- Fills the strip of body skin under a robot's cargo door.
- Datum: robot axis, and the top of the metal floor plate; the front is -y.
- Skin: round at plate level, radius 232 mm; 58 mm higher it's 217 mm half-deep and 222 mm half-wide.
- Side shells end at x = ±148.
- The door's lower edge is 13 mm above the plate in the middle and rises to about 21 mm at the side shells. Keep 2 mm clear of it.
- Below, a plastic ring ends 0.3 mm under plate level.
- The plate is round, radius 226 mm, and 4 mm thick. It has M4 threads at (±80,-204), reached from above before the door is fitted.
- Trays and hands knock it. Colour and surface must match the painted ABS shells beside it.
- The mould opens straight. 2,000 a year.

The strip must match painted ABS shells, so it's ABS too, moulded with a 3.5 mm wall and painted. Made separately, it leaves the side shells free of a thin bridge under the doorway.

Its front is a slice of the body's skin, 295 mm wide, with a 0.5 mm seam at each end. The upper edge follows the door 2 mm below it: 11 mm above the plate in the middle and 19 mm at the ends.

Five lugs, 14 mm wide and about 3 mm thick, run inward and lie on the plate, each held by an M4 screw. Knocks from above, close to the lugs, pass through them into metal. Lugs and skin both come out of the mould along y. The 4.5 mm screw holes stand across that pull, so they're drilled in a jig, which keeps the tool free of sliding cores.

Two lugs, over the plate's threads at (±80,-204), are too few for trays and hands. With those alone, each end reaches 60 mm past its lug with nothing behind it: a 20 N push there puts 20 × 60 / (11 × 3.5² / 6) = 53 MPa into the wall, and ABS gives way at about 40 MPa. Midway between the two, some 10 N from above presses the strip onto the plastic ring, 0.15 mm below it. So a third lug stands in the middle, and one more near each end. The ends reach only 11 mm past the outer lugs, which brings the wall to about 10 MPa. The widest gap between lugs is 66 mm instead of 146, and 10 N bends the strip there by less than 0.03 mm.

The plate's designer is asked for three more M4 threads, at (0,-218) and (±130,-176).

The model, in CadQuery:

```python
"""Sill. z is the height above the ground: the floor plate's top, the brief's datum, lies at z = 350."""

import math
import cadquery as cq

SEAM = 0.5  # between neighbouring shells
CLEAR = {3: 3.4, 4: 4.5, 5: 5.5, 6: 6.6}  # clearance holes; tapped holes are drawn at the thread's diameter
PIN_DRAFT = 0.6


def pair(x, y):
    return [(x, y), (-x, y)]


TORSO = [(292, 243, 246, -0.08), (350, 232, 232, 0), (408, 222, 217, 0.13), (466, 211, 201, 0.32), (524, 201, 189, 0.52),
         (582, 189, 181, 0.68), (640, 183, 178, 0.76), (698, 186, 178, 0.78), (756, 191, 178, 0.8), (814, 195, 179, 0.83),
         (872, 198, 180, 0.86), (930, 201, 181, 0.88), (988, 204, 182, 0.88)]
WALL = 3.5
BODY_Z = 350
SILL_X = 148
SILL_Z = BODY_Z - 0.15
SILL = [(SILL_X - SEAM, SILL_Z), (SILL_X - SEAM, 369.3), (86, 361)]
SILL_SCREWS = [(0, -218), *pair(80, -204), *pair(130, -176)]  # the outer two back the strip's ends


def lug(x, z, root, tip, wide, thick=3.35):
    """A tab along y, drafted from its root to its tip."""
    return cq.Workplane("ZX", origin=(x, root, z)).rect(thick, wide).extrude(tip - root, taper=PIN_DRAFT)


def body_point(row, angle, inset=0):
    z, half_w, half_d, square = row

    def at(t):
        c, s = math.cos(t), math.sin(t)
        full = 1 - square + square / (c ** 8 + s ** 8) ** (1 / 8)
        return cq.Vector(half_w * full * c, half_d * full * s, z)

    t = math.radians(angle)
    return at(t) + cq.Vector(0, 0, 1).cross(at(t + 0.001) - at(t - 0.001)).normalized() * inset


def section(row, inset=0):
    points = [body_point(row, 90 + k * 360 / 32, inset) for k in range(32)]
    return cq.Wire.assembleEdges([cq.Edge.makeSpline(points, periodic=True, parameters=list(range(33)))])


def torso(inset=0):
    return cq.Workplane(obj=cq.Solid.makeLoft([section(row, inset) for row in TORSO]))


# The whole outline seen from the front, drawn through the body along y
outline = (
    cq.Workplane("XZ", origin=(0, -60, 0))
    .polyline(SILL + [(-x, z) for x, z in reversed(SILL)])
    .close()
    .extrude(240)
    .edges("|Y")
    .edges(cq.selectors.BoxSelector((-87, -200, 360), (87, -100, 362)))
    .fillet(40)
)

sill = torso().intersect(outline).cut(torso(WALL))

lug_limit = torso(1)
for x, y in SILL_SCREWS:
    # from so far out, its draft keeps it above the skin's lower edge
    sill = sill.union(lug(x, BODY_Z + 1.5, y - 24, y + 6, 14).intersect(lug_limit))

screw_holes = (
    cq.Workplane("XY", origin=(0, 0, BODY_Z - 1))
    .pushPoints(SILL_SCREWS)
    .circle(CLEAR[4] / 2)
    .extrude(5)
)

result = sill.cut(screw_holes)
```
